A servo's lead plugs into this socket, which lies in the seam between two case halves. Datum: the mouth's centre, y inward, z up.

- Plug: needs a bore of 6.7 at the mouth, 7.3 deep, tapering half a degree at most. Two key ribs from y 1.5, at x ±1.55 on the bore's low side, 0.9 wide, 0.4 high.
- Pins: 0.6 square brass, fixed in the back wall. Supply at x ±1.45, z −0.8; signal at x 0, z 1.55. Behind, they are soldered to a board whose edge is at y 8.6.
- Case: bore 8.6; O-ring groove 9.9 across at y 1.9, for a ring of 1 mm cord. Each half can take a round-ended slot at y 4 to 5.8, up to x ±7.4 and z ±1.1.

Pushing and pulling the plug mustn't load the solder for long. Grit, splashes, soldering heat. 3,000 a year.

Ribs, thin walls and three fixed pins make this a moulding. PBT with 30% glass stays stiff at 0.8 mm walls and bears a soldering iron on the pins for a few seconds. It melts at about 225 °C, so the pins are soldered after the board has been through the reflow oven, never in it. The pins stand in the tool and the plastic closes round them, which holds them in place and seals them.

The body is 8.4 mm across and 8.5 mm long, which leaves a 1.2 mm back wall round the pins and 0.1 mm to the board. The O-ring runs on the plain outside near the mouth, squeezed by about 0.2 mm.

Two ears, 13 mm over both, 1.6 mm thick and 2 mm high, drop into the slots of the case halves. They stop the socket from turning and take the plug's force after 0.1 mm of play, so the solder doesn't carry it alone.

The outside tapers by half a degree both ways from the ears' front face, where the tool parts. The bore tapers the same amount and has an R0.3 at its floor.

The model, in build123d:

```python
"""Socket."""

import math
from build123d import *

LOWER_SEAM = 7.2
SOCKET_D = 8.4
SOCKET_BORE = 6.7
RIB_W, RIB_H, RIB_X, RIB_START = 0.9, 0.4, 1.55, 1.5
SOCKET_L = 8.5
SOCKET_DEPTH = 7.3
SOCKET_FILLET = 0.3
DRAFT = 0.5
EAR_START = 4.1
EAR_T = 1.6
EAR_SPAN = 13
EAR_H = 2
POST, POST_PITCH = 0.6, 2.9
POST_DEPTH = 4.4
SIGNAL_SETBACK = 1
BOARD_T = 1.6
BOARD_Z = 6.7
BOARD_PLAY = 0.15  # under the signal pin, for the board's thickness: solder fills it
BOARD_TOP = BOARD_Z + BOARD_T
POSTS = [  # ground, supply, signal: x, depth of the tip in the socket, z
    (-POST_PITCH / 2, POST_DEPTH, BOARD_Z - POST / 2),
    (POST_PITCH / 2, POST_DEPTH, BOARD_Z - POST / 2),
    (0, POST_DEPTH + SIGNAL_SETBACK, BOARD_TOP + BOARD_PLAY + POST / 2),
]


def across(y):
    """A plane square to y; a positive extrusion runs toward the mouth."""
    return Plane.XZ.offset(-y)


def turned(profile):
    """A solid of revolution about z from (radius, z) corners."""
    with BuildPart(mode=Mode.PRIVATE) as solid:
        with BuildSketch(Plane.XZ):
            Polygon(*profile, align=None)
        revolve(axis=Axis.Z)
    return solid.part


def socket_bore():
    """The mouth is at y = 0."""
    taper = math.tan(math.radians(DRAFT))
    with BuildPart(mode=Mode.PRIVATE) as bore:
        add(turned([(0, 0), (SOCKET_BORE / 2, 0), (SOCKET_BORE / 2 - SOCKET_DEPTH * taper, SOCKET_DEPTH), (0, SOCKET_DEPTH)]), rotation=(-90, 0, 0))
        fillet(bore.edges().filter_by(GeomType.CIRCLE).sort_by(Axis.Y)[-1], SOCKET_FILLET)
        with BuildSketch(across(RIB_START)):
            with Locations(*[(s * RIB_X, RIB_H - math.sqrt((SOCKET_BORE / 2) ** 2 - RIB_X**2)) for s in (-1, 1)]):
                Rectangle(RIB_W, 2 * RIB_W, align=(Align.CENTER, Align.MAX))
        extrude(amount=RIB_START - SOCKET_DEPTH, taper=-DRAFT, mode=Mode.SUBTRACT)
    return bore.part


def socket_outside():
    taper, r = math.tan(math.radians(DRAFT)), SOCKET_D / 2
    with BuildPart(mode=Mode.PRIVATE) as body:
        add(turned([(0, 0), (r - EAR_START * taper, 0), (r, EAR_START), (r - (SOCKET_L - EAR_START) * taper, SOCKET_L), (0, SOCKET_L)]), rotation=(-90, 0, 0))
        with Locations((0, EAR_START + EAR_T / 2)):
            Box(EAR_SPAN, EAR_T, EAR_H)
    return body.part


with BuildPart() as socket:
    add(socket_outside())
    add(socket_bore(), mode=Mode.SUBTRACT)
    with Locations(*[(x, SOCKET_L, z - LOWER_SEAM) for x, _, z in POSTS]):
        Box(POST, SOCKET_L, POST, mode=Mode.SUBTRACT)

result = socket.part
```
